This part closes a DN160 vacuum port and carries a glazed metal sleeve. Heights count from the seal face.

- Port side, ISO 1609: 180 mm across, 12 mm thick; centring wall 153 to 153.2 mm, 4.5 mm deep; O-ring land 153 to 180 mm, Ra 0.8 µm.
- Clamps: back groove 165 to 175 mm, 2 mm deep; rim groove for a 5 mm wire ring, centred at 5 mm.
- Sleeve neck: Kovar, 101.45 mm outside, 0.5 mm wall, ending at 0.5 mm. Join it there permanently and helium-tight; no gap may open to the vacuum.
- Sleeve step: underside at 5 mm, with a 1.6 mm radius into the neck and flat out to 105.8 mm across. It presses down with 950 N.
- Above the step the sleeve is 110 mm across and must stay at least 1 mm clear of this part.
- Bakes at 200 °C; vacuum to 1e-9 mbar.
- 300 a year.

The difficult feature is the joint to a 0.5 mm neck. Beside solid steel that edge would burn away before the steel melted, so I cut a trench 1.5 mm wide and 3 mm deep round the bore. It leaves a lip 0.5 mm thick that melts evenly with the neck in a weld on the vacuum side. The bore is 101.6 mm, for 0.15 mm of play.

A pocket 114.5 mm across clears the sleeve by 2.25 mm. Its floor at 5 mm carries the step, and a 1.6 mm chamfer at the bore clears the sleeve's radius. The flat contact that remains is 0.5 mm wide, about 165 mm², so 950 N gives about 6 MPa.

The material is 304L, which welds well and suits vacuum. It expands about 12 ppm/K more than Kovar, so from 20 to 200 °C the bore grows 0.22 mm more across than the neck. The thin lip and neck must flex to take that up; whether the weld stays tight is still to be shown, by a helium leak test on a first piece after several bakes. A ring is laser-cut from 15 mm plate and turned, with seal land and bore in one chucking. The face grooves are milled, with 0.5 mm floor corners. The centring groove's inner wall, at 140 mm, locates nothing.

The model, in OpenSCAD:

```openscad
// Flange.

$fn = 360;

FLANGE_D = 180;
FLANGE_T = 12;
CENTRING_OD = 153;  // ISO 1609: takes the 152.7 lip of the centring ring
CENTRING_ID = 140;
CENTRING_DEPTH = 4.5;
CLAW_OD = 175;  // ISO 1609: takes the claw clamps
CLAW_ID = 165;
CLAW_DEPTH = 2;
WIRE_R = 2.5;  // ISO 1609: rim groove for the wire ring of a bolted collar
WIRE_Z = 5;
CORNER_R = 0.5;
EDGE_BREAK = 0.3;
WELD_BORE = 101.6;
WELD_Z = 0.5;  // the bead lies under the face
BEAD_R = 0.4;  // the arc rounds lip and neck into one bead
LIP_T = 0.5;  // as thin as the sleeve, so that both melt together
RELIEF_R = 0.75;  // the round-bottomed trench behind the lip
RELIEF_D = WELD_BORE + 2 * (LIP_T + RELIEF_R);
RELIEF_DEPTH = 3;  // leaves the lip standing free under the bead
POCKET_D = 114.5;  // keeps the flange clear of sleeve and glass
SEAT_Z = 5;  // the pocket's floor carries the air load on the window
BEND_R = 1.6;  // inside the bends of the step

ARC_STEP = 7.5;  // degrees per segment of the section's arcs

// Points of an arc from angle a0 to a1, both ends included.
function arc(x, z, r, a0, a1) =
    let (n = ceil(abs(a1 - a0) / ARC_STEP))
    [for (i = [0:n]) let (a = a0 + (a1 - a0) * i / n) [x + r * cos(a), z + r * sin(a)]];

// The rounded edges of the wire groove touch both the rim and the groove.
wire_edge_dz = sqrt(pow(WIRE_R + EDGE_BREAK, 2) - pow(EDGE_BREAK, 2));
wire_edge_a = atan2(wire_edge_dz, EDGE_BREAK);

// Half section, counterclockwise from the bore's lower edge.
module half() {
    polygon(concat(
        // weld lip and the trench behind it
        [[WELD_BORE / 2, WELD_Z]],
        arc(WELD_BORE / 2 + LIP_T - BEAD_R, WELD_Z + BEAD_R, BEAD_R, -90, 0),
        arc(RELIEF_D / 2, RELIEF_DEPTH - RELIEF_R, RELIEF_R, 180, 0),
        [[RELIEF_D / 2 + RELIEF_R, 0]],

        // centring groove
        [[CENTRING_ID / 2 - EDGE_BREAK, 0], [CENTRING_ID / 2, EDGE_BREAK]],
        arc(CENTRING_ID / 2 + CORNER_R, CENTRING_DEPTH - CORNER_R, CORNER_R, 180, 90),
        arc(CENTRING_OD / 2 - CORNER_R, CENTRING_DEPTH - CORNER_R, CORNER_R, 90, 0),
        [[CENTRING_OD / 2, EDGE_BREAK], [CENTRING_OD / 2 + EDGE_BREAK, 0]],

        // rim with the wire groove
        [[FLANGE_D / 2 - EDGE_BREAK, 0], [FLANGE_D / 2, EDGE_BREAK]],
        arc(FLANGE_D / 2 - EDGE_BREAK, WIRE_Z - wire_edge_dz, EDGE_BREAK, 0, wire_edge_a),
        arc(FLANGE_D / 2, WIRE_Z, WIRE_R, 180 + wire_edge_a, 180 - wire_edge_a),
        arc(FLANGE_D / 2 - EDGE_BREAK, WIRE_Z + wire_edge_dz, EDGE_BREAK, -wire_edge_a, 0),
        [[FLANGE_D / 2, FLANGE_T - EDGE_BREAK], [FLANGE_D / 2 - EDGE_BREAK, FLANGE_T]],

        // claw groove
        [[CLAW_OD / 2 + EDGE_BREAK, FLANGE_T], [CLAW_OD / 2, FLANGE_T - EDGE_BREAK]],
        arc(CLAW_OD / 2 - CORNER_R, FLANGE_T - CLAW_DEPTH + CORNER_R, CORNER_R, 0, -90),
        arc(CLAW_ID / 2 + CORNER_R, FLANGE_T - CLAW_DEPTH + CORNER_R, CORNER_R, -90, -180),
        [[CLAW_ID / 2, FLANGE_T - EDGE_BREAK], [CLAW_ID / 2 - EDGE_BREAK, FLANGE_T]],

        // pocket and seat
        [[POCKET_D / 2 + EDGE_BREAK, FLANGE_T], [POCKET_D / 2, FLANGE_T - EDGE_BREAK]],
        arc(POCKET_D / 2 - CORNER_R, SEAT_Z + CORNER_R, CORNER_R, 0, -90),
        [[WELD_BORE / 2 + BEND_R, SEAT_Z], [WELD_BORE / 2, SEAT_Z - BEND_R]]  // clears the sleeve's bend
    ));
}

rotate_extrude() half();
```
